Six live pins rise from a vacuum flange, and clamps are screwed to their tops with a hex key. The pins are brazed in brittle ceramic, so something must hold them steady. 60 a year.

- Datum: the flange's sealing face and axis.
- Pins: four of 2.4 mm at x = ±32, y = ±4 mm; two of 1.6 mm at x = ±4, y = -32 mm.
- Four rods of 6 mm pass at a radius of 24 mm, at 45, 135, 225 and 315 degrees. Their feet end at z = 24.8 mm and can carry the part.
- The clamps begin at z = 28 mm.
- It goes in from the front through a 61 mm opening, widened by three 16 mm circles at a radius of 32 mm, at 0, 180 and 270 degrees.
- 75 V between pins; ultra-high vacuum; radiant heat from a furnace in front.

It touches live pins in a hot vacuum, so it must be ceramic. Alumina insulates and is strong enough at 3 mm, which fits the 3.2 mm between feet and clamps. The plate is dry-pressed, cut to its outline and fired, and its holes are diamond-drilled afterwards, because firing shrinkage would shift them.

The outline follows the opening that it must pass: a 59 mm disc with three lobes of 14.5 mm, which leaves 1 mm round the disc and 0.75 mm round the lobes. The inner corners have 1.5 mm radii, since sharp ones start cracks. Larger radii would fill the corners too far: at 3 mm they would clear the opening's own sharp corners by only 0.1 mm, while a 1% scatter in firing shrinkage can push the outline out by 0.3 mm there, so some plates would jam. Radii of 1.5 mm leave 0.6 mm.

Every hole is 0.3 mm larger than its pin or rod. That lets the plate drop over all six pins at once, yet stops a pin soon after the key pushes it. Until the rods pass through the plate, the other pins share that push; afterwards the rods keep the plate in place. Between the lobes it also shades the flange from the furnace.

CAD program (build123d, mm):

```python
"""Pin spacer. Keeps the clamps apart, takes the key's force off the feedthroughs and shades the flange.

z = 0 is the plate's rear face, which lies on the rods' feet, 24.8 mm in front of the flange's sealing face.
"""

from math import cos, hypot, radians, sin
from build123d import *

PORT_R = 32
PORT_ANGLES = (0, 180, 270)
ROD_R, ROD_ANGLES = 24, (45, 135, 225, 315)
ROD_D = 6
SPACER_D, SPACER_LOBE, SPACER_T, SPACER_PLAY = 59, 14.5, 3, 0.3
SPACER_CORNER = 1.5  # small enough to pass the opening's sharp corners in spite of firing shrinkage
PIN_D = 2.4
SENSOR_PIN_D = 1.6
PIN_OFFSET = 4
UP = (Align.CENTER, Align.CENTER, Align.MIN)


def polar(r, angles):
    return [(r * cos(radians(a)), r * sin(radians(a))) for a in angles]


PORTS = polar(PORT_R, PORT_ANGLES)
RODS = polar(ROD_R, ROD_ANGLES)
LEADS = [(x, y) for x in (PORT_R, -PORT_R) for y in (PIN_OFFSET, -PIN_OFFSET)]
SENSOR_LEADS = [(x, -PORT_R) for x in (PIN_OFFSET, -PIN_OFFSET)]
SPACER_HOLES = [(d + SPACER_PLAY, places) for d, places in ((ROD_D, RODS), (PIN_D, LEADS), (SENSOR_PIN_D, SENSOR_LEADS))]


def boss(d, z0, z1, at=((0, 0),), mode=Mode.ADD):
    with Locations(*[(x, y, z0) for x, y in at]):
        Cylinder(d / 2, z1 - z0, align=UP, mode=mode)


def bore(d, z0, z1, at=((0, 0),)):
    boss(d, z0, z1, at, Mode.SUBTRACT)


holes = SPACER_HOLES

with BuildPart() as spacer:
    with BuildSketch() as outline:
        Circle(SPACER_D / 2)
        with Locations(*PORTS):
            Circle(SPACER_LOBE / 2)
        fillet([v for v in outline.vertices() if hypot(v.X, v.Y) < PORT_R], SPACER_CORNER)
    extrude(amount=SPACER_T)
    for d, places in holes:
        bore(d, 0, SPACER_T, places)

result = spacer.part
```
